The operator opens a rinse dryer's round door by a pull on its right edge. The same part stops the door as it shuts. Distances run right from the door's centre, heights from its middle.

- The plastic ring is 19 mm thick and ends in a flat at 191 mm. Its back has a recess 4 mm deep and 140 mm high, from 156.5 mm outward, with M4 threads at 172 mm, heights ±28. An M5 screw passes at 165 mm, height 0. A window covers the recess.
- Shut, the ring's back must stand 5 mm in front of the bowl's steel rim and the faceplate, which are flush.
- An inductive sensor, 5 mm across, sits in the faceplate at 202 mm, height 66, its face 0.5 mm below the plate's. It must detect this part when the door is shut.
- A screw under the hinge sets the door up to 1.5 mm higher or lower.
- During a run a seal grips the door with 320 N. Even at a friction coefficient of 1, a tug cannot exceed 320 N.
- Gloved, wet hands; 150 a year.

One piece has to be grip, stop and sensor target. I mill it from 304 bar, which an inductive sensor detects and wet gloves do not rust.

Its section is a C, open to the right and 139 mm long. The fingers get a gap of 25 mm, 10 mm deep, behind a 4 mm lip. Left square, the lip's edges and ends could cut gloves and fingers in milled steel, so they have 1 mm rounds, and so has the foot's front, where the fingers go in. The foot's back edges are only deburred, because the foot has to cover the sensor.

The C's foot reaches 5 mm behind the ring and lands on rim and faceplate, which sets the door's gap. It runs out to 205 mm and up to 69.5 mm, so with the door at its middle setting it covers the whole sensor, whose edges lie at 204.5 and 68.5 mm. With the door 1.5 mm lower the foot ends at 68 mm and leaves 0.5 mm of the sensor bare, 5% of its face.

304 cuts an inductive sensor's range to about 0.7 of that on mild steel, and only 0.81 of the rated range is assured. A sensor rated 0.8 mm is thus sure of 0.8 x 0.81 x 0.7 = 0.45 mm, too little for the 0.5 mm gap. One rated 1.5 mm is sure of 0.85 mm, and that is the one to fit.

A 4 mm plate fills the ring's recess under the window, with two countersunk M4 screws and a hole for the M5 screw. A pull presses this plate against the recess's floor, and screws and window hold its inner end. With 320 N at the lip's edge it bends by 320 x 14 / (139 x 4² / 6) = 12 MPa where it leaves the ring.

The part in OpenSCAD (millimetres):

```openscad
// Door handle. x runs right from the ring's flat, 191 from the door's centre,
// y up from the door's middle, and z forward from the ring's back.

$fn = 96;
eps = 0.01;

CLEAR_4 = 4.5;

RING_BACK = 5;
RING_FLAT = 191;
DOOR_SCREWS = 330;  // diameter of the screw circle
HINGE_HALF = 69.5;
DOOR_PLATE_T = 4;
DOOR_PLATE_IN = 157;
PLATE_SCREWS = [172, 28];
PLATE_SINK = 9.2;
PLATE_CORNER = 6;
EDGE_ROUND = 3;
HANDLE_OUT = 205;
HANDLE_TOP = 32;
HANDLE_WALL = 4;
HANDLE_FOOT = 3;
LIP_ROUND = 1;

wide = HANDLE_OUT - RING_FLAT;
top = HANDLE_TOP - RING_BACK;
low = HANDLE_FOOT - RING_BACK;
high = top - HANDLE_WALL;

module hole(d, depth) {
    translate([0, 0, -eps])
        cylinder(d = d, h = depth + 2 * eps);
}

// A 90 degree countersink that opens at z = 0.
module sink(d) {
    translate([0, 0, -eps])
        cylinder(r1 = d / 2 + eps, r2 = 0, h = d / 2 + eps);
}

// The plate that lies between ring and window, for a piece whose origin is x from the door's centre.
module door_plate(edge, x) {
    inner = DOOR_PLATE_IN - x;
    difference() {
        linear_extrude(DOOR_PLATE_T)
            hull() {
                translate([inner + PLATE_CORNER, -HINGE_HALF])
                    square([edge - inner - PLATE_CORNER, 2 * HINGE_HALF]);
                for (j = [-1, 1])
                    translate([inner + PLATE_CORNER, j * (HINGE_HALF - PLATE_CORNER)])
                        circle(PLATE_CORNER);
            }
        for (j = [-1, 1])
            translate([PLATE_SCREWS[0] - x, j * PLATE_SCREWS[1], 0]) {
                hole(CLEAR_4, DOOR_PLATE_T);
                sink(PLATE_SINK);
            }
        translate([DOOR_SCREWS / 2 - x, 0, 0])
            hole(6, DOOR_PLATE_T);
    }
}

tip = LIP_ROUND + eps;  // a hair more, so that no corner shrinks to a point in the rounded ends

// The rounded corners of the C: centre x and z, radius, first angle, and 1, or -1 in the grip's hollow, which is open towards +x.
corners = [
    [wide - tip, low - tip, tip, 0, 1],
    [HANDLE_WALL + EDGE_ROUND, low + EDGE_ROUND, EDGE_ROUND, 270, -1],
    [HANDLE_WALL + EDGE_ROUND, high - EDGE_ROUND, EDGE_ROUND, 180, -1],
    [wide - tip, high + tip, tip, 270, 1],
    [wide - tip, top - tip, tip, 0, 1],
    [EDGE_ROUND, top - EDGE_ROUND, EDGE_ROUND, 90, 1]
];

// The C's outline in x and z, drawn in by inset. The foot's back stays square, to cover the sensor.
function section(inset) = concat(
    [[0, -RING_BACK], [wide, -RING_BACK]],
    [for (c = corners) for (a = [0 : 10 : 90])
        let (r = c[2] - c[4] * inset, turn = c[3] + c[4] * a)
            [c[0] + r * cos(turn), c[1] + r * sin(turn)]]);

// The C along y, with rounded ends.
module handle_grip() {
    // y and inset of each section, one for every 10 degrees of the ends' rounds
    rings = [for (j = [-1, 1]) for (a = [0 : 10 : 90])
        let (b = j < 0 ? a - 90 : a)
            [j * (HINGE_HALF - LIP_ROUND) + LIP_ROUND * sin(b), LIP_ROUND * (1 - cos(b))]];
    n = len(section(0));
    last = (len(rings) - 1) * n;
    polyhedron(
        points = [for (ring = rings) for (p = section(ring[1])) [p[0], ring[0], p[1]]],
        faces = concat(
            [[for (k = [n - 1 : -1 : 0]) k], [for (k = [0 : n - 1]) last + k]],
            [for (i = [0 : n : last - n]) for (k = [0 : n - 1])
                let (a = i + k, b = i + (k + 1) % n)
                    for (face = [[a, b, b + n], [a, b + n, a + n]]) face]));
}

union() {
    handle_grip();
    door_plate(1, RING_FLAT);
}
```
